Design the fixed stop for the base turn of a welding robot.

- Job: end a runaway of the turning arm, 600 J, without breaking the castings. It may be ruined in doing so.
- Seat: a well in the iron base, 36 mm radially by 86 mm across and 51 mm deep, corner radius 10, centred 178 mm from the turning axis. Its floor is the height datum. Two M8 threads lie in the floor, 60 mm apart across.
- Striker: a lug on the turret, from 159 to 178 mm radius, lower edge 55 mm above the floor, flat faces 16 mm either side of its own centreline. It must touch about 170.5° either way from straight ahead.
- Each struck face also carries a 4 mm rubber pad.
- The turret's skirt passes 74 mm above the floor.
- Force on the lug: about 25 kN at most.
- Dry, dusty. 300 a year.

A rigid stop would take 600 J in almost no travel, so this one bends. S355 is ductile and mills easily from bar.

The blade is 23.5 mm long radially and tapers from 20.6 to 12 mm thick toward the axis, so the padded faces meet the lug nearly flat. Its plastic modulus is about 1,600 mm³; at 400 MPa it bends at 640 N m. The lug's lower edge is 35 mm above the top of the root radius, which gives 18 kN as the bend starts.

Hardening raises the force. The bend stretches the blade's skin by a fifth or more, which brings S355 to its tensile strength of 470 to 630 MPa. At 630 MPa the lug would see 29 kN, 4 kN over the limit. So the bar is bought with a mill certificate that shows no more than 550 MPa, and the lug sees at most 1,600 × 550 / 35 = 25 kN.

The weakest bar, at 470 MPa, bends at 750 N m and takes 600 J in 46°. Up to 50° the lug stays on the blade, which leaves 55 J for the softer start of the bend. From 42° on, the blade's inner end bites into the well's rounded corner, 1 mm wide at 46° and 2.5 mm at 50°, so that corner must be dressed before a new block goes in. An 18 mm foot would shorten the lever to 31 mm, and a blade held to 25 kN would then take only 530 J in the same 46°.

A 6 mm radius eases the root. The foot is 14 mm thick and fills the well with 0.08 mm of play, so the walls take the side force. Tipping puts up to 25 × 55 / 73 = 19 kN on the far M8. Class 8.8 has a proof load of only 21 kN, so the screws must be class 12.9. The same 19 kN under the foot's other edge bends it at 19 × 29 = 550 N m. Its skin yields from 410 N m on, but the whole section only at 610 N m. Both heads sit in 15 mm counterbores over 10 mm of steel and stand 4 mm proud, clear of the bent blade. The top, at 67 mm, clears the skirt.

The part in FreeCAD (millimetres):

```python
"""J1 stop block."""

import math
import FreeCAD as App
import Part
from FreeCAD import Vector

X, Y, Z = Vector(1, 0, 0), Vector(0, 1, 0), Vector(0, 0, 1)

SLIP = 0.04  # clearance on each side of the foot in its well
CLEAR = {3: 3.4, 4: 4.5, 5: 5.5, 6: 6.6, 8: 9, 10: 11}
BLOCK = (36, 86, 14)
BLOCK_CORNER = 10
BLOCK_SCREWS = 60
BLOCK_GRIP = 10
BLADE_X = (-6, 17.5)
BLADE_HALF = (10.3, 6)  # puts 25 kN on the lug in S355 bar of 550 MPa, the most that its certificate may show
BLADE_TOP = 67  # holds the lug up to a bend of 50 degrees; from 42 on, the inner end bites into the well's corner
BLADE_ROOT = 6
BLADE = [(BLADE_X[u], v * BLADE_HALF[u]) for u, v in ((0, -1), (1, -1), (1, 1), (0, 1))]
BLADE_PLINTH = [(x, y + math.copysign(BLADE_ROOT - 1, y)) for x, y in BLADE]


def prism(points, h0, h1):
    """An outline extruded square from h0 to h1."""
    outline = [Vector(x, y, h0) for x, y in points]
    return Part.Face(Part.makePolygon(outline + outline[:1])).extrude(Z * (h1 - h0))


def blade_root(s):
    """The round that hollows the blade's root on side s."""
    out = Vector(BLADE_HALF[0] - BLADE_HALF[1], s * (BLADE_X[1] - BLADE_X[0]), 0).normalize()
    along = out.cross(Z)
    middle = Vector(sum(BLADE_X) / 2, s * sum(BLADE_HALF) / 2, BLOCK[2] + BLADE_ROOT) + out * BLADE_ROOT
    return Part.makeCylinder(BLADE_ROOT, 44, middle - along * 22, along)


def block_foot():
    length, width = BLOCK[0] - 2 * SLIP, BLOCK[1] - 2 * SLIP
    foot = Part.makeBox(length, width, BLOCK[2], Vector(-length / 2, -width / 2, 0))
    return foot.makeFillet(BLOCK_CORNER, [e for e in foot.Edges if e.BoundBox.ZLength > BLOCK[2] / 2])


def block_hole(y):
    """A screw's clearance hole and its counterbore."""
    drill = Part.makeCylinder(CLEAR[8] / 2, BLOCK[2] + 2, Vector(0, y, -1))
    spot = Part.makeCylinder(15 / 2, BLOCK[2] - BLOCK_GRIP + 0.2, Vector(0, y, BLOCK_GRIP))
    return drill.fuse(spot)


stop = prism(BLADE_PLINTH, BLOCK[2], BLOCK[2] + BLADE_ROOT - 1)
stop = stop.cut([blade_root(s) for s in (-1, 1)])
stop = stop.multiFuse([block_foot(), prism(BLADE, BLOCK[2], BLADE_TOP)]).removeSplitter()
stop = stop.cut([block_hole(y) for y in (BLOCK_SCREWS / 2, -BLOCK_SCREWS / 2)])

result = stop.removeSplitter()
Part.show(result)
```
